This part carries the two folding blades of a 762 mm drone propeller on its motor. With the centre of its underside as datum, the motor offers a flat face 35 mm across, a spigot of 15.94 mm standing 3 mm high, and four M4 threads at 9.5 mm each way. The blades pivot 34 mm to either side on shoulder bolts, 8 mm in diameter and 16 mm long, with M6 lock nuts below. Each blade root is 30 mm round, runs on outward with straight sides 30 mm apart to 22 mm from its pivot, and fills 10.5 mm of height with its washers and springs; a 3 mm plate closes the top. Blades must swing at least 90 degrees each way and then stop. At 4,400 rpm each pulls outward with about 2.7 kN, the motor gives 5.2 N m and the lift is 150 N. Wet, outdoors; 8,000 a year.

The blades' pull governs. Each bolt is held both below and above the blade, so the hub is a 5 mm base with a block in the middle that carries the top plate.

The base has an 8 mm seat for each shoulder, 2.5 mm deep, over a 6.2 mm hole. Then 2.5 + 10.5 + 3 = 16 mm, the shoulder's length, and the nut tightens on metal without pinching the blade. Even if the base took the whole pull, the seat would see 2,700 / (8 x 2.5) = 135 MPa, about half of what 6061-T6 yields at.

The block is 36 x 34 mm and 10.5 mm tall. Its face clears the blade's root by 1 mm, and its rounded corner stops the blade at 94 degrees. A 16 mm bore centres the hub on the motor.

It is milled from flat bar in one clamping, so bore and pivot seats stay true to each other; then it is turned over and faced.

The part in CadQuery (millimetres):

```python
"""Hub."""

import cadquery as cq


def both(*points):
    """Each point on the left and on the right."""
    return [(x, side * y) for x, y in points for side in (-1, 1)]


def mirrored(half):
    """A whole outline from the corners of one side."""
    return [(x, -y) for x, y in half] + half[::-1]


HUB_T = 5
HUB_GAP = 10.5
HUB_PLATE_T = 3
HUB_BLOCK = (36, 34)
HUB_CORNER = 3
HUB_PILOT = 16
HUB_SCREWS = both((-9.5, 9.5), (9.5, 9.5))
PIVOT_X = 34
PIVOT_D = 8
PIVOT_L = 16
PIVOT_SEAT = PIVOT_L - HUB_GAP - HUB_PLATE_T

HUB_OUTLINE = mirrored([
    (-PIVOT_X - 11, 9.5),
    (-HUB_BLOCK[0] / 2, HUB_BLOCK[1] / 2 + 1),
    (HUB_BLOCK[0] / 2, HUB_BLOCK[1] / 2 + 1),
    (PIVOT_X + 11, 9.5),
])
PIVOT_HOLES = [(-PIVOT_X, 0), (PIVOT_X, 0)]

plate = (
    cq.Workplane("XY")
    .polyline(HUB_OUTLINE)
    .close()
    .extrude(HUB_T)
    .edges("|Z and (<X or >X)")
    .fillet(9)
    .edges("|Z and (<Y or >Y)")
    .fillet(10)
    .faces(">Z")
    .workplane(origin=(0, 0, HUB_T))
    .pushPoints(PIVOT_HOLES)
    .cboreHole(6.2, PIVOT_D, PIVOT_SEAT)
)

block = (
    cq.Workplane("XY")
    .rect(*HUB_BLOCK)
    .extrude(HUB_T + HUB_GAP)
    .edges("|Z")
    .fillet(HUB_CORNER)
)

result = (
    plate.union(block)
    .faces(">Z")
    .workplane(origin=(0, 0, HUB_T + HUB_GAP))
    .hole(HUB_PILOT)
    .faces(">Z")
    .workplane(origin=(0, 0, HUB_T + HUB_GAP))
    .pushPoints(HUB_SCREWS)
    .hole(4.3)
)
```
